- Carries the rubber tip that shuts off fuel to a carburetor's float bowl.
- Slides upright in a brass seat with a 4.2 mm guide bore. Fuel leaves through side holes in the seat.
- Datum: the guide's lower mouth. With the valve shut, the rubber's base is 5.24 mm above it, and the float arm's flat top 3.5 mm below it.
- The tip is moulded onto this part, 3.2 mm across at its base and 2.6 mm high; it must not pull off.
- The arm turns about a pin 8.5 mm to one side. It drops by 8.4°, which lets the needle fall 1.2 mm.
- The arm pushes up with about 0.31 N; fuel pushes down with 0.185 N. Little of that margin may be lost.
- Petrol with ethanol. Two per carburetor: 60,000 a year.

With so little force to spare, what matters is where the arm touches. A flat 4 mm foot would bear on its rim when the arm slants, up to 2 mm off axis, and at 10.5 mm from the pin the push drops to 81%. I cone the foot at 45° down to a 1.2 mm flat. Contact then stays within 0.6 mm of the axis and at least 93% remains.

The body is 4 mm across, loose enough in the 4.2 mm guide to fall by itself. It is 8.74 mm from the rubber's base to the foot, as the shut position asks. At its lowest, 2.6 mm of the full diameter is still guided.

For the rubber there is a stud 1.2 mm long that widens from 1.2 mm at its root to 1.8 mm at its end, so the moulded tip is keyed on. Free-cutting brass suits petrol, and the whole outline comes off an automatic lathe in one go.

The model, in OpenSCAD:

```openscad
// Needle. Its foot is coned, so that the float arm bears near its axis at any slant.
//
// The profile's z = 0 is the shoulder under the rubber, 5.24 mm above the guide's lower mouth with the valve shut.
// DECK, HORN and ARM_Z are heights above the carburetor's manifold face.

$fn = 96;

DECK = 55;
ARM_Z = 44;
HORN = DECK + 1;

NEEDLE_SHOULDER = HORN - ARM_Z - 3.26;  // so that the tip seats when the float arm is level
NEEDLE_STUD = [[0, 1.2], [0.9, 1.2], [0.6, 0], [1.6, 0]];  // from the shoulder; its dovetail keys the rubber
profile = concat(NEEDLE_STUD, [
    [1.6, -1],
    [2, -1.4],
    [2, 1.4 - NEEDLE_SHOULDER],
    [0.6, -NEEDLE_SHOULDER],
    [0, -NEEDLE_SHOULDER]
]);

rotate_extrude()
    polygon(profile);
```
